At the end of each arm of a crop-spraying drone, one housing holds the motor and its speed controller. Measure from the rotor's axis at the arm's height, x outboard.

- Arm tube: 40 mm outside, ending at x = -60, with a 4.1 mm rivet hole in its underside at x = -80; the housing must grip it and be removable. The supply and signal leads come out of it through a grommet for a 26 mm hole.
- Motor: on top, held from below by four M4 screws on the diagonals, on any circle from 30 to 36 mm. Its shaft end needs a 20 mm hole; its leads must reach the inside.
- Speed controller: potted, up to 65 x 48 x 20 mm, with a plug 21 x 10 mm beside or below it. Two M3 screws hold it, at x = -37 and 34 mm apart. It needs cooling.
- A lamp board 29 mm wide shines out of the outboard end, behind a bonded window 33 x 40 mm, whose air slots begin 7 mm above the underside.
- The underside opens for service.
- Thrust is 150 N upward. Spray mist and daily rinsing.

Yearly need: 1,200.

Motor seat and tube clamp must stay square to each other, and the controller's heat needs a path out. One piece of milled 6061-T6 does both.

The box is 105 x 60 x 40 mm with 3 mm walls. Its 5.5 mm roof leaves 34.5 mm of height, enough for the button heads of the motor screws, a 20 mm controller and a 10 mm plug below it. Those heads keep the controller 2.2 mm off the roof, so a 3 mm thermal pad inboard of them must carry its heat into the metal; that takes 33 mm in all. The room runs out through the outboard end as a 30 mm window for the lamp.

On the roof, a hub with a 20 mm hole carries four diagonal ribs. Each has a 4.4 mm slot covering the 30 to 36 mm circles. Between the ribs, the side pockets are cut right through to let rotor air reach the controller; it leaves by the window's slots. The fore and aft pockets are 3.5 mm deep, for lightness. An oval slot passes the motor leads, and shallow side grooves add cooling surface.

Rinse water also comes in by the side pockets. With the underside closed and no drain, it would stand 7 mm deep round the controller's plug, up to the window's slots. A notch 5 mm wide and 3 mm high through the lower edge of each side wall therefore lets it out at the floor.

The collar grips 38 mm of tube, with a slit and two M3 screws on each side. Thrust puts 150 × 58 mm = 8.7 N m on its root. A blind rivet in the underside sets the tube's angle and keeps the tube in; it is drilled out to remove the housing.

The model, in FreeCAD:

```python
"""Motor box."""

import math
import FreeCAD as App
import Part
from FreeCAD import Vector

M3_CLEAR, M3_SEAT = 3.4, 6.5
TUBE_D = 40
CLAMP_PLAY, SLIT = 0.05, 1.5
RIVET_D = 4.1
COLLAR_RIVET_X = -80
BOLT_Y = 24.5
END_THREAD = 7
SLEEVE_D = 44
WIRE_BORE = 26
SIDE_BLEND = 5.5
LUG_Y = 28.5
LUG_H = 12
SAW_D = 32
SAW_Y = 34
WEDGE_FOOT = 22.2
BOX_X, BOX_W, BOX_Z = (-58, 47), 60, (-18, 22)
BOX_CORNERS, BOX_WALL, BOX_ROOF = (6, 13), 3, 5.5
COLLAR_L, COLLAR_DEPTH, COLLAR_SCREWS, COLLAR_LUG_END, COLLAR_SAW_END = 40, 38, (-93, -78), -73, -72
HUB_HOLE, HUB_D, RIB_W, BAY_DEPTH, BAY_X, BAY_W, BAY_R = 20, 27, 4, 3.5, (-44, 30), 52, 2.2
MOTOR_PCD, MOTOR_SLOT, MOTOR_BOSS = (30, 36), 4.4, 9  # M4 motor screws
WIRE_SLOT_X, WIRE_SLOT, ESC_HOLES = 37, (18, 7), (-37, 17)
FINS, FIN_PITCH, FIN_GROOVE, FIN_DEPTH, FIN_RUNS, FIN_SAW = 7, 4.5, 2, 0.8, ((-45, -14), (2, 28)), 25
ROOM_X, BOX_BLEND, WINDOW_W = (-44, 27, 36), 8.5, 30
DRAIN_X, DRAIN = -6, (5, 3)  # width and height of the notch that lets rinse water out
COVER_SCREWS = ((-51, 24), (35.5, 21.5))
BOX_MID = sum(BOX_Z) / 2
ORIGIN, Z_AXIS = Vector(0, 0, 0), Vector(0, 0, 1)


def both_sides(points):
    """An outline from its half on +y."""
    return [*points, *((x, -y) for x, y in reversed(points))]


def prism(points, z, height):
    """An upright prism on a polygon."""
    corners = [Vector(x, y, z) for x, y in points]
    return Part.Face(Part.makePolygon(corners + corners[:1])).extrude(Vector(0, 0, height))


def blend(solid, radius, chosen):
    """Fillet the upright edges whose centres are chosen."""
    return solid.makeFillet(radius, [e for e in solid.Edges if e.BoundBox.ZLength > 1 and chosen(e.CenterOfMass)])


def slot(x, y, z, spacing, width, height):
    """An upright slot along x, with the spacing of its end centres."""
    a, r = spacing / 2, width / 2
    outline = Part.Wire([
        Part.LineSegment(Vector(x - a, y - r, z), Vector(x + a, y - r, z)).toShape(),
        Part.Arc(Vector(x + a, y - r, z), Vector(x + a + r, y, z), Vector(x + a, y + r, z)).toShape(),
        Part.LineSegment(Vector(x + a, y + r, z), Vector(x - a, y + r, z)).toShape(),
        Part.Arc(Vector(x - a, y + r, z), Vector(x - a - r, y, z), Vector(x - a, y - r, z)).toShape(),
    ])
    return Part.Face(outline).extrude(Vector(0, 0, height))


def lugged(diameter, reach, width, radius, length):
    """A sleeve along z with a lug to either side blended into it."""
    sleeve = Part.makeCylinder(diameter / 2, length)
    lugs = Part.makeBox(2 * reach, width, length, Vector(-reach, -width / 2, 0))
    return blend(sleeve.fuse(lugs).removeSplitter(), radius,
                 lambda p: abs(math.hypot(p.x, p.y) - diameter / 2) < 1e-3 and abs(p.y) > 1e-3)


def pinch_hole(lug):
    """The way of an M3 pinch screw, from its seat: spot face, clearance to the slit, thread beyond."""
    seat = Part.makeCylinder(M3_SEAT / 2, 2 * lug)
    clearance = Part.makeCylinder(M3_CLEAR / 2, lug / 2, Vector(0, 0, -lug / 2))
    thread = Part.makeCylinder(1.5, 2 * lug, Vector(0, 0, -2 * lug))
    return seat.multiFuse([clearance, thread])


def box_outline():
    (back, front), (small, large), half = BOX_X, BOX_CORNERS, BOX_W / 2
    return both_sides([(front, half - large), (front - large, half), (back + small, half), (back, half - small)])


def box_room():
    """The room for the speed controller, open toward the lamp's window."""
    back, half, window = BOX_X[0] + BOX_WALL, BOX_W / 2 - BOX_WALL, WINDOW_W / 2
    points = both_sides([(BOX_X[1] + WINDOW_W, window), (ROOM_X[2], window), (ROOM_X[1], half), (ROOM_X[0], half), (back, window + 1)])
    room = prism(points, BOX_Z[0], BOX_Z[1] - BOX_Z[0] - BOX_ROOF)
    return blend(room, BOX_BLEND, lambda p: p.x < BOX_X[1])


def motor_slots(width):
    spacing = (MOTOR_PCD[1] - MOTOR_PCD[0]) / 2
    radial = slot(sum(MOTOR_PCD) / 4, 0, BOX_Z[1] - BOX_ROOF, spacing, width, BOX_ROOF)
    return [radial.rotated(ORIGIN, Z_AXIS, angle) for angle in (45, 135, 225, 315)]


def box_bay(end, angle, depth):
    """A pocket between two of the hub's ribs, from the outer corners of its half on +y, turned to its angle."""
    z, hub, boss = BOX_Z[1] - depth, HUB_D / 2, MOTOR_BOSS / 2
    # the rib's flank, along and off its axis at 45 degrees
    shoulder = (MOTOR_PCD[1] / 2 + 2, boss)
    flank = [(math.sqrt(hub**2 - boss**2), boss), shoulder, (MOTOR_PCD[1] / 2 + 10, RIB_W / 2)]
    half = [((s + d) / math.sqrt(2), (s - d) / math.sqrt(2)) for s, d in flank]
    points = [Vector(x, y, z) for x, y in both_sides(half + end)]
    arc = Part.Arc(points[-1], Vector(hub, 0, z), points[0]).toShape()
    bay = Part.Face(Part.Wire(Part.makePolygon(points).Edges + [arc])).extrude(Vector(0, 0, depth))
    # the ribs' shoulders stay sharp
    bay = blend(bay, BAY_R, lambda p: abs(math.hypot(p.x, p.y) - math.hypot(*shoulder)) > 1e-3)
    return bay.rotated(ORIGIN, Z_AXIS, angle)


def box_bays():
    """The four pockets between the hub's ribs: those fore and aft, and those at the sides."""
    skew, half = RIB_W / math.sqrt(2), BAY_W / 2
    ends = [
        box_bay([(BAY_X[1], BAY_X[1] - skew)], 0, BAY_DEPTH),
        box_bay([(half + skew, half), (-BAY_X[0], half)], 180, BAY_DEPTH),
    ]
    sides = [box_bay([(half, half - skew)], angle, BOX_ROOF) for angle in (90, 270)]
    return ends, sides


FIN_HEIGHTS = [BOX_MID + FIN_PITCH * (k - (FINS - 1) / 2) for k in range(FINS)]
COVER_HOLES = [(x, side * y) for x, y in COVER_SCREWS for side in (-1, 1)]
COLLAR_HOLES = [(x, side * BOLT_Y) for x in COLLAR_SCREWS for side in (-1, 1)]
COLLAR_END = BOX_X[0] - COLLAR_L

ends, sides = box_bays()

# the collar's own frame: x along y, y along z, z along x
collar_frame = App.Placement(Vector(COLLAR_END, 0, 0), App.Rotation(Vector(1, 1, 1), 120))
box = lugged(SLEEVE_D, LUG_Y, LUG_H, BOX_BLEND, COLLAR_L).transformed(collar_frame.toMatrix())

waist = prism([
    (COLLAR_LUG_END, BOX_W + 2),
    (COLLAR_LUG_END, WEDGE_FOOT),
    (BOX_X[0] - BOX_W / 2 + BOX_CORNERS[0] + WEDGE_FOOT, WEDGE_FOOT),
    (BOX_X[0] + BOX_W / 2 + BOX_CORNERS[0] + 2, BOX_W + 2),
], -SLEEVE_D, 2 * SLEEVE_D)
waist = blend(waist, SIDE_BLEND, lambda p: abs(p.y) < BOX_W)
box = box.cut([waist, waist.mirror(ORIGIN, Vector(0, 1, 0))])

box = box.fuse(prism(box_outline(), BOX_Z[0], BOX_Z[1] - BOX_Z[0])).removeSplitter()
box = box.cut(box_room())

# collar: bore, slits and pinch screws
bore_r = (TUBE_D + CLAMP_PLAY) / 2
bores = [
    Part.makeCylinder(bore_r, COLLAR_DEPTH),
    Part.makeCone(bore_r + 0.5, bore_r, 0.5),
    Part.makeCylinder(WIRE_BORE / 2, COLLAR_L + 2 * BOX_WALL),
]
for bore in bores:
    box = box.cut(bore.transformed(collar_frame.toMatrix()))
box = box.cut([slot(COLLAR_SAW_END - COLLAR_L / 2, side * SAW_Y, -SLIT / 2, COLLAR_L, SAW_D, SLIT) for side in (-1, 1)])
box = box.cut([pinch_hole(LUG_H).translated(Vector(x, y, LUG_H / 2)) for x, y in COLLAR_HOLES])
box = box.cut(Part.makeCylinder(RIVET_D / 2, 2 * RIVET_D, Vector(COLLAR_RIVET_X, 0, -SLEEVE_D / 2 - RIVET_D)))

# motor seat
box = box.cut(ends)
roof = BOX_Z[1] - BOX_ROOF
wire_slot = slot(WIRE_SLOT_X, 0, roof, WIRE_SLOT[0] - WIRE_SLOT[1], WIRE_SLOT[1], BOX_ROOF)
box = box.cut([
    *sides,
    Part.makeCylinder(HUB_HOLE / 2, BOX_ROOF, Vector(0, 0, roof)),
    *motor_slots(MOTOR_SLOT),
    wire_slot.rotated(Vector(WIRE_SLOT_X, 0, 0), Z_AXIS, 90),
    *[Part.makeCylinder(M3_CLEAR / 2, BOX_ROOF, Vector(ESC_HOLES[0], side * ESC_HOLES[1], roof)) for side in (-1, 1)],
])

# cooling grooves
grooves = []
for z in FIN_HEIGHTS:
    for start, end in FIN_RUNS:
        for side in (-1, 1):
            y = side * ((BOX_W + FIN_SAW) / 2 - FIN_DEPTH)
            grooves.append(slot((start + end) / 2, y, z - FIN_GROOVE / 2, end - start, FIN_SAW, FIN_GROOVE))
box = box.cut(grooves)

# drains through the lower edges of both side walls
box = box.cut(Part.makeBox(DRAIN[0], 2 * BOX_W, 2 * DRAIN[1], Vector(DRAIN_X - DRAIN[0] / 2, -BOX_W, BOX_Z[0] - DRAIN[1])))
box = box.cut([Part.makeCylinder(1.5, 2 * END_THREAD, Vector(x, y, BOX_Z[0] - END_THREAD)) for x, y in COVER_HOLES])

result = box.removeSplitter()
Part.show(result)
```
